A leaf latch, 0.5 mm thick and 11 wide, lies along an aluminium wall and is pulled outward by a fingertip. This piece stops it before it bends for good. The wall is the datum: 4 mm thick, with an M2.5 thread right through and nothing allowed to stand out behind. The latch passes over this point with an upright slot, 3.6 wide and 4.4 long. It must be free to move 1.5 mm away from the wall here, and no further.

Allow for 25 N outward on this piece. It is fitted last, from the front, through the latch's slot, and has to come out again for service. Up to 6 mm of room is free in front of the wall. 2,400 a year.

The stop distance sets the neck: 0.5 mm of strip plus 1.5 of travel makes it 2 mm long. At 3.2 diameter it passes the slot with 0.2 a side, and its shoulder seats on the wall, so the distance doesn't depend on how far the thread is driven.

The head is 4.8 across and overlaps the slot by 0.6 on each side. It is 2.5 long, with a 1 mm slot for a screwdriver, and ends 4.5 from the wall.

Every surface but that slot is round, so the stud is turned from 303 stainless, which cuts freely. The M2.5 thread stops 0.9 short of the shoulder in a 1.9 mm relief, so the shoulder can close on the wall. At 25 N a straight pull puts about 9 MPa on that section. But the leaf leans as it bends and bears on one edge of the head, up to 2.4 off the axis: that is 60 N mm, which adds at most 89 MPa in bending. The total of 98 MPa is about half of the 190 at which annealed 303 may start to yield, so the relief holds. The thread ends flush with the wall's back.

CAD program (build123d, mm):

```python
"""Stop stud."""

from build123d import *

UP, DOWN = (Align.CENTER, Align.CENTER, Align.MIN), (Align.CENTER, Align.CENTER, Align.MAX)
WALL = 4
STUD_HEAD, STUD_HEAD_L, STUD_NECK, STUD_NECK_L, STUD_THREAD = 4.8, 2.5, 3.2, 2, 2.5
STUD_RELIEF, STUD_RELIEF_L, STUD_SLOT, STUD_SLOT_D, EDGE = 1.9, 0.9, 1, 0.8, 0.3


def stepped(z, *steps):
    """Cylinders (diameter, length) stacked upward from z."""
    for d, length in steps:
        with Locations((0, 0, z)):
            Cylinder(d / 2, length, align=UP)
        z += length


with BuildPart() as stud:
    stepped(-WALL, (STUD_THREAD, WALL - STUD_RELIEF_L), (STUD_RELIEF, STUD_RELIEF_L), (STUD_NECK, STUD_NECK_L), (STUD_HEAD, STUD_HEAD_L))
    rims = stud.edges().filter_by(GeomType.CIRCLE).sort_by(Axis.Z)
    chamfer([rims[0], rims[-1]], EDGE)
    with Locations((0, 0, STUD_NECK_L + STUD_HEAD_L)):  # for a screwdriver
        Box(STUD_HEAD, STUD_SLOT, STUD_SLOT_D, align=DOWN, mode=Mode.SUBTRACT)

result = stud.part
```
